We need a part that holds a small gearmotor down on the 1.6 mm deck of a classroom car. Measure from the gearbox's front face, on the shaft's axis.

- The can runs from 9 to 23 mm behind the face. It is 12 mm round with two flats 10 mm apart, one lying on the deck.
- The gearbox's rear plate, 12 x 10 mm with nearly square corners, lies 8.2 to 9 mm behind the face.
- The deck ends 1 mm behind the face. At 11.8 mm it has 4.3 mm holes 13 mm either side of the axis, for M4 screws, and 2 mm holes 7.6 mm either side.

Fitting a wheel pushes the motor inward with up to 35 N; removing it pulls as hard. The stalled motor twists with 0.1 N m, and a hand on the car can lift the motor off the deck with 32 N. The shaft must stay square within half a degree. Stay within 16 mm of the deck. Pupils fit it; 20,000 a year.

The push along the shaft is the awkward load, because a smooth can slides. The gearbox's rear plate has corners that the rounded can lacks, so I put gussets behind those corners to take the push. Thin ribs in front overlap the plate by 0.2 to 0.4 mm a side and take the pull. Ramps lead the plate into the groove between them.

The rest is a bridge 15 mm wide, 14 long and 11.7 high, with 1.2 mm walls and a 1.5 mm roof. Two ribs under the roof sit 9.85 mm above the feet. The can is 10 mm high, so the nuts pull the bridge tight on it. The stall twist puts about 17 N on one rib. Side ribs grip the can by 0.04 mm each, so the motor stays put during fitting.

Two 1.9 mm pegs in the 2 mm holes limit the skew to 0.4 degrees. The ears are 2 mm thick.

At 20,000 a year I mould it in ABS, parted at the feet, with 1 degree of draft so that the tunnel draws off its core.

The model, in build123d:

```python
"""Motor clamp: y runs outward along the shaft, 0 at the clamp's inboard end, 21 mm behind the gearbox's front face; z = 0 at the feet, on the deck, 5 mm below the shaft's axis."""

from math import radians, tan
from build123d import *

M4_HOLE = 4.3
MOTOR_W = 12
MOTOR_H = 10
GEARBOX_L = 9
MOTOR_FACE = 51  # from the car's middle
PLATE_T = 0.8
CLAMP_FROM = 30  # from the car's middle
CLAMP_W, CLAMP_L, CLAMP_H, CLAMP_EDGE_R = 15, 14, 11.7, 0.6
CLAMP_ROOF, CLAMP_CORNER_R = 1.5, 1.5
CLAMP_PLAY = 0.2  # beside the motor and in the groove
CLAMP_RIB_W, CLAMP_RIBS = 1, 5.5
CLAMP_SQUEEZE = 0.15  # resting on the can, its feet stand so far off the board; the nuts draw them down
CLAMP_KEY = 0.4  # ribs in front of the gearbox's rear plate
CLAMP_STOP_R, CLAMP_STOP_L = 4, 1  # gussets behind that plate take the push that fits a wheel
CLAMP_FLARE, CLAMP_RAMP, CLAMP_MOUTH = 0.5, 2, 0.3  # ramps lead that plate into its groove, and a chamfer the motor into the tunnel
GUIDE_Y, GUIDE_GRIP = (2, 9.5), 0.04  # ribs on both walls square the can and keep it in the clamp while it is fitted
PEGS, PEG_HOLE, PEG_PLAY, PEG_L = 15.2, 2, 0.1, 1.5  # two pegs square the clamp on the board, within 0.4 degrees
EAR_HOLES, EAR_Y, EAR_R, EAR_ROOT, EAR_T, EAR_BLEND = 26, 9.2, 4.2, 9.2, 2, 0.6
DRAFT = 1
LEAD_IN = 0.4
DOWN = (Align.CENTER, Align.CENTER, Align.MAX)


def clamp_room():
    """The tunnel that the motor lies in; it runs out past both ends of the clamp."""
    high, slope = CLAMP_H - CLAMP_ROOF, tan(radians(DRAFT))
    wide = MOTOR_W + CLAMP_PLAY + 2 * high * slope
    plate_from = MOTOR_FACE - GEARBOX_L - CLAMP_FROM
    stop_from = plate_from - CLAMP_PLAY - CLAMP_STOP_L
    with BuildPart() as groove:  # for the gearbox's rear plate
        with BuildSketch(Plane.YZ):
            rear = lambda z: plate_from - CLAMP_PLAY / 2 - (high - z) * slope
            front = lambda z: plate_from + PLATE_T + CLAMP_PLAY / 2 + (high - z) * slope
            gusset = high - CLAMP_STOP_R
            Polygon((front(0) + CLAMP_FLARE, 0), (front(CLAMP_RAMP), CLAMP_RAMP), (front(high), high), (rear(high), high),
                    (rear(gusset + CLAMP_RAMP), gusset + CLAMP_RAMP), (rear(gusset) - CLAMP_FLARE, gusset), (rear(0) - CLAMP_FLARE, 0), align=None)
        extrude(amount=wide / 2, both=True)
        with BuildSketch(Plane.XZ):
            Trapezoid(wide, high, 90 - DRAFT, align=(Align.CENTER, Align.MIN))
        extrude(amount=-CLAMP_L, mode=Mode.INTERSECT)
    with BuildPart() as room:
        for length, corner in ((stop_from, CLAMP_CORNER_R), (plate_from + PLATE_T / 2, CLAMP_STOP_R)):  # round the can, then between the gussets
            with BuildSketch(Plane.XZ.offset(1)) as tunnel:
                Trapezoid(wide, high, 90 - DRAFT, align=(Align.CENTER, Align.MIN))
                fillet(tunnel.vertices().group_by(Axis.Y)[-1], corner)
            extrude(amount=-length - 1)
        add(groove.part)
        with BuildSketch():  # between the key ribs
            with Locations((0, plate_from + PLATE_T / 2)):
                Rectangle(wide - CLAMP_PLAY - 2 * CLAMP_KEY, CLAMP_L - plate_from + 1, align=(Align.CENTER, Align.MIN))
        extrude(amount=high, taper=DRAFT)
        with Locations((0, stop_from, MOTOR_H - CLAMP_SQUEEZE)), GridLocations(CLAMP_RIBS, 0, 2, 1):  # roof ribs press on the can
            Box(CLAMP_RIB_W, CLAMP_L, CLAMP_ROOF, align=(Align.CENTER, Align.MAX, Align.MIN), mode=Mode.SUBTRACT)
        for y in GUIDE_Y:
            with BuildSketch(Plane.XZ.offset(-y)):
                Rectangle(CLAMP_W, high, align=(Align.CENTER, Align.MIN))
                Trapezoid(MOTOR_W - 2 * GUIDE_GRIP + MOTOR_H * slope, high, 90 - DRAFT, align=(Align.CENTER, Align.MIN), mode=Mode.SUBTRACT)
            extrude(amount=CLAMP_RIB_W / 2, both=True, mode=Mode.SUBTRACT)
        with BuildSketch(Plane.XZ.offset(1)):  # the mouth's chamfer
            Trapezoid(wide + 2 * CLAMP_MOUTH, CLAMP_RAMP, 45, align=(Align.CENTER, Align.MIN))
        extrude(amount=-CLAMP_L - 2)
    return room.part


def clamp_blank():
    with BuildPart() as blank:
        with BuildSketch():
            Rectangle(CLAMP_W, CLAMP_L, align=(Align.CENTER, Align.MIN))
        extrude(amount=CLAMP_H, taper=DRAFT)
        fillet(blank.edges().filter_by(Axis.Y).group_by(Axis.Z)[-1], CLAMP_EDGE_R)
        with BuildSketch(Plane.XY.shift_origin((0, EAR_Y, 0))):  # ears
            with BuildLine():
                Polyline((EAR_HOLES / 2, EAR_R), (CLAMP_W / 2 - 1, EAR_ROOT / 2), (-CLAMP_W / 2 + 1, EAR_ROOT / 2), (-EAR_HOLES / 2, EAR_R))
                ThreePointArc((EAR_HOLES / 2, EAR_R), (EAR_HOLES / 2 + EAR_R, 0), (EAR_HOLES / 2, -EAR_R))
                Polyline((EAR_HOLES / 2, -EAR_R), (CLAMP_W / 2 - 1, -EAR_ROOT / 2), (-CLAMP_W / 2 + 1, -EAR_ROOT / 2), (-EAR_HOLES / 2, -EAR_R))
                ThreePointArc((-EAR_HOLES / 2, EAR_R), (-EAR_HOLES / 2 - EAR_R, 0), (-EAR_HOLES / 2, -EAR_R))
            make_face()
        extrude(amount=EAR_T)
        fillet(blank.edges().filter_by(Axis.Y).filter_by_position(Axis.Z, EAR_T - 0.1, EAR_T + 0.1), EAR_BLEND)
    return blank.part


with BuildPart() as clamp:
    add(clamp_blank())
    add(clamp_room(), mode=Mode.SUBTRACT)
    with Locations((0, EAR_Y)), GridLocations(EAR_HOLES, 0, 2, 1):
        Hole(M4_HOLE / 2)
    with Locations((0, EAR_Y)), GridLocations(PEGS, 0, 2, 1):
        Cylinder((PEG_HOLE - PEG_PLAY) / 2, PEG_L, align=DOWN)
    chamfer(clamp.edges().group_by(Axis.Z)[0], LEAD_IN)

result = clamp.part
```
